One of two gripper fingers. A pinion drives this one, and it drives the other.

Datum: its pivot, x forward, in mid-travel; it closes 19° towards −y and opens 22°.
- Turns on a 4 mm tube between faces at z = 6.1 and 15.
- Pinion: 8 teeth, module 1, shifted by 0.5, tip radius 5.2; axis at (−19.42, −6.58), a tooth on the line of centres. A 20.4 mm disc covers it from z = 11.7 up.
- Other finger: pivot at (0, −23.75), moving in mirror image, with a tooth gap on the line of centres.
- Carries a rubber pad 5.5 × 5 × 1 mm about 34 mm out, parallel to its partner when shut.
- Loads: 8 N down at x = 35; 38 N at the pinion's teeth at stall.
- 20 a year.

Jaw, driven sector and timing sector are one solid PLA print, laid flat with the teeth upright, so that teeth and jaw bend along the layers.

The driven sector belongs to a 32-tooth wheel, which gives 4:1 from the pinion. The 41° of travel covers 3.6 tooth pitches, and six teeth keep it in mesh. The timing wheel must have half of 23.75 mm as its pitch radius: 19 teeth at module 1.25. Four of them are enough for 2.2 pitches of travel.

Jaw and teeth are 5 mm thick and end at z = 11.3, 0.4 mm under the pinion's disc. Around the pivot a 9.6 mm hub rises to 14.8, so 7.9 mm of reamed hole, between its two 0.3 mm lead-ins, resists tilt.

The 8 N load acts 30 mm from the hub's edge, where the jaw is 5.1 × 5 mm: 240 / 21 = 11 MPa. The jaw bows outward, then hooks in to the pad's seat, leaving room for the part behind the tips.

The model, in OpenSCAD:

```openscad
// Far finger.

$fn = 96;

PIVOT_HOLE = 4.03;
MOUTH = 0.3;  // lead-in at each end of the pivot hole
GAP = 0.2;  // between two links
EYE_D = 9.6;
EDGE = 0.6;
MICRO_L = 22.8;
MICRO_AX = 6.1;
MICRO_MID = MICRO_AX - MICRO_L / 2;
BODY_LOW = 15;
// the wheels that time the fingers
MODULE = 1.25;
FINGER_TEETH = 19;
BACKLASH = 0.15;
// the pinion's profile shift is in modules
DRIVE_MODULE = 1;
SECTOR_TEETH = 32;
PINION_TEETH = 8;
SHIFT = 0.5;
SECTOR_LOW = 1.1;
FINGER_Y = MODULE * FINGER_TEETH / 2;
PINION_Y = -MICRO_MID;
MESH = DRIVE_MODULE * ((SECTOR_TEETH + PINION_TEETH) / 2 + SHIFT);
MESH_ANGLE = asin((FINGER_Y - PINION_Y) / MESH);
FINGER_Z = 6.3;
FINGER_T = 5;
FINGER_TOP = BODY_LOW - GAP;
FINGER_OUTLINE = [[-1, 2.4], [26, 12.4], [38, 0.7], [32.3, -1.3], [24.5, 6.9], [1, -2.4]];
FINGER_SHUT = 19;
TIP_AT = [34.2, 0.45];  // rubber facing, let into each fingertip
eps = 0.01;

driven = [for (k = [-3:2]) 180 + MESH_ANGLE + (k + 0.5) * 360 / SECTOR_TEETH];  // in mesh over all the servo's travel
timing = [for (k = [-1:2]) -90 + k * 360 / FINGER_TEETH];

function polar(r, a) = r * [cos(a), sin(a)];
function unit(v) = v / norm(v);
function involute(a) = tan(a) * 180 / PI - a;

// The points of a corner at p, between a and b, rounded to r.
function corner(a, p, b, r, steps = 16) =
    r == 0 ? [p] :
    let (
        u = unit(a - p),
        v = unit(b - p),
        half = acos(u * v) / 2,
        centre = p + unit(u + v) * r / sin(half),
        from = p + u * r / tan(half) - centre,
        to = p + v * r / tan(half) - centre,
        start = atan2(from.y, from.x),
        turn = atan2(cross(from, to), from * to)
    )
    [for (k = [0:steps]) centre + polar(r, start + turn * k / steps)];

// Where the line from a to b crosses the seat of the rubber facing.
function at_seat(a, b) =
    let (normal = [sin(FINGER_SHUT), -cos(FINGER_SHUT)])
    a + (b - a) * ((TIP_AT - a) * normal) / ((b - a) * normal);

module sector(r, start, span, steps = 32) {
    polygon(concat([[0, 0]], [for (k = [0:steps]) polar(r, start + span * k / steps)]));
}

// A sector with involute teeth of 20 degrees at these angles.
module gear_shape(m, teeth, angles, low = 1.25, high = 1) {
    pitch = m * teeth / 2;
    pressure = 20;
    step = 360 / teeth;
    base = pitch * cos(pressure);
    root = pitch - low * m;
    tip = pitch + high * m;
    thick = m * PI / 2 - BACKLASH;
    function half(r) = thick / (2 * pitch) * 180 / PI + involute(pressure) - involute(acos(min(base / r, 1)));
    radii = concat([root - 0.5], [for (k = [0:10]) base + (tip - base) * k / 10]);
    last = len(radii) - 1;

    sector(root, angles[0] - step / 2, len(angles) * step);
    for (angle = angles)
        rotate(angle)
            polygon(concat(
                [for (r = radii) polar(r, half(r))],
                [for (k = [1:3]) polar(tip, half(tip) * (1 - k / 2))],
                [for (i = [last:-1:0]) polar(radii[i], -half(radii[i]))]
            ));
}

module web() {
    sector(MODULE * (FINGER_TEETH / 2 - 1.25), driven[5], timing[0] + 360 - driven[5]);
}

module jaw() {
    o = FINGER_OUTLINE;
    points = [o[0], o[1], at_seat(o[1], o[2]), at_seat(o[3], o[4]), o[4], o[5]];
    radii = [EDGE, EDGE, MOUTH, 0, EDGE, EDGE];
    n = len(points);
    polygon([
        for (i = [0:n - 1])
            each corner(points[(i + n - 1) % n], points[i], points[(i + 1) % n], radii[i])
    ]);
}

// A reamed hole through a link, with a lead-in at both ends.
module running(depth) {
    r = PIVOT_HOLE / 2;
    translate([0, 0, -eps])
        cylinder(r = r, h = depth + 2 * eps);
    translate([0, 0, depth - MOUTH])
        cylinder(r1 = r, r2 = r + MOUTH + eps, h = MOUTH + eps);
    translate([0, 0, -eps])
        cylinder(r1 = r + MOUTH + eps, r2 = r, h = MOUTH + eps);
}

translate([0, 0, FINGER_Z])
    difference() {
        union() {
            linear_extrude(FINGER_T)
                union() {
                    gear_shape(DRIVE_MODULE, SECTOR_TEETH, driven, low = SECTOR_LOW);
                    web();
                    gear_shape(MODULE, FINGER_TEETH, timing);
                    jaw();
                }
            cylinder(d = EYE_D, h = FINGER_TOP - FINGER_Z);
        }
        running(FINGER_TOP - FINGER_Z);
    }
```
